We need a carrier inside a camera base that ties a motor and a circuit board to the moulded shell. Datum: the motor's axis, at the underside of the shell's 1.2 mm motor floor; x right, y rear.

- Motor: three M1.6 threads above the floor, at radius 7.9 and 0°, 120° and 240°. Its bearing flange, Ø11.2, comes 0.5 mm below the floor.
- Shell: screw posts at (±18, ±12), against which the bottom cover's Ø5.2 posts and 1.6 mm screws clamp the carrier from below; pins Ø1.4 at (5.5, ±9.5). Inside it is 45 × 43 mm, with rounded corners.
- Main board: top face 4.4 mm below datum, M1.6 fixings at (±9.5, 16.6) and (±10, −13.4).
- A spring is riveted on at (±2.5, −10.6), rivets Ø1.2.
- USB socket: 8.9 wide, from y 15.3 rearward, top 1.07 mm below datum.
- A motor lead passes down at the left, outside x −18.6, y within ±3.5.
- Cables come down through the motor's hollow shaft; their clamp, 3 × 6 mm in x and y, is stuck to the carrier's underside at (15, 0).

Loads: 7 mN m twist from the motor, 30 N pressed down 5.9 mm off its axis, 20 N forward on the board. Yearly need: 150,000.

Motor floor and shell posts meet the plate in one plane, and standoffs can reach the board, so a flat stamping in 1 mm 5052-H32 aluminium does the job without bends. It backs up the plastic floor: the motor's screws pull against metal, and the 7 mN m twist puts only 0.007 / 0.0079 / 3 = 0.3 N on each.

The outline is 41.2 × 35.8 mm and reaches all four shell posts. A rear notch 10.8 mm wide clears the USB socket, which would otherwise lie only 0.07 mm under the plate. A notch in the left edge lets the motor lead down.

The middle bore is 11.6 mm, 0.2 mm clear all round the bearing flange. Screw holes are 1.8 mm and pin holes 1.6 mm. Four 2.4 mm holes take knurled standoffs for the board, so no loose nuts are needed. All small holes are pierced at one station, which keeps the motor, pins and board in line. Four windows open the sheet between the fixings.

CAD program (FreeCAD, mm):

```python
"""Mounting plate. Its underside lies on z = 0, so the brief's datum, in the plane of its top face, is at z = 1."""

import math
import FreeCAD as App
import Part
from FreeCAD import Vector

POSTS = [(x, y) for x in (-18, 18) for y in (-12, 12)]  # the bottom cover's screws
PLATE_PINS = [(5.5, 9.5), (5.5, -9.5)]
PLATE_T = 1
STANDOFFS = [(-9.5, 16.6), (9.5, 16.6), (-10, -13.4), (10, -13.4)]
STANDOFF_HOLE = 2.4
PLATE_WINDOWS, PLATE_NOTCH = [(-17, -8, 3, 9.6), (10.5, 17.5, 4.6, 9.2)], (-18.6, 3.5)  # each window has a twin in front; the pan lead goes round the notch
SPRING_RIVETS, RIVET_D = [(-2.5, -10.6), (2.5, -10.6)], 1.2
SEAT_SCREW_R = 7.9
BEARING_FLANGE = (11.2, 0.6)
CLEAR = {1.4: 1.6, 1.6: 1.8}


def polar(r, degrees):
    return r * math.cos(math.radians(degrees)), r * math.sin(math.radians(degrees))


def three(r, start):
    return [polar(r, start + 120 * k) for k in range(3)]


def outline(points, height, radius):
    """A polygon with rounded corners, extruded up from z = 0."""
    corners = [Vector(x, y, 0) for x, y in points]
    solid = Part.Face(Part.makePolygon(corners + corners[:1])).extrude(Vector(0, 0, height))
    upright = [e for e in solid.Edges if e.BoundBox.ZLength > height / 2]
    return solid.makeFillet(radius, upright)


def patch(x0, x1, y0, y1, height, radius):
    return outline([(x0, y0), (x1, y0), (x1, y1), (x0, y1)], height, radius)


def holes(points, d, depth):
    return [Part.makeCylinder(d / 2, depth, Vector(x, y, 0)) for x, y in points]


CENTRE = [(0, 0)]
PAN_SEAT_SCREWS = three(SEAT_SCREW_R, 0)


def plate_outline():
    x, y = PLATE_NOTCH
    return outline([(-20.6, -14.2), (-17, -16.2), (17, -16.2), (20.6, -14.2), (20.6, 14.2), (12, 19.6), (5.4, 19.6), (5.4, 13.2), (-5.4, 13.2), (-5.4, 19.6), (-12, 19.6), (-20.6, 14.2),
                    (-20.6, y + 2), (x, y), (x, -y), (-20.6, -y - 2)], PLATE_T, 1)


def plate_windows():
    return [patch(x0, x1, side * y0, side * y1, PLATE_T, 1) for x0, x1, y0, y1 in PLATE_WINDOWS for side in (1, -1)]


PLATE_HOLES = [(POSTS + PAN_SEAT_SCREWS, CLEAR[1.6]), (PLATE_PINS, 1.6), (STANDOFFS, STANDOFF_HOLE), (SPRING_RIVETS, RIVET_D + 0.1)]
PLATE_BORE = BEARING_FLANGE[0] + 0.4


def make_mounting_plate():
    cutters = plate_windows()
    for points, d in (*PLATE_HOLES, (CENTRE, PLATE_BORE)):
        cutters += holes(points, d, PLATE_T)
    return plate_outline().cut(cutters)


result = make_mounting_plate()
Part.show(result)
```
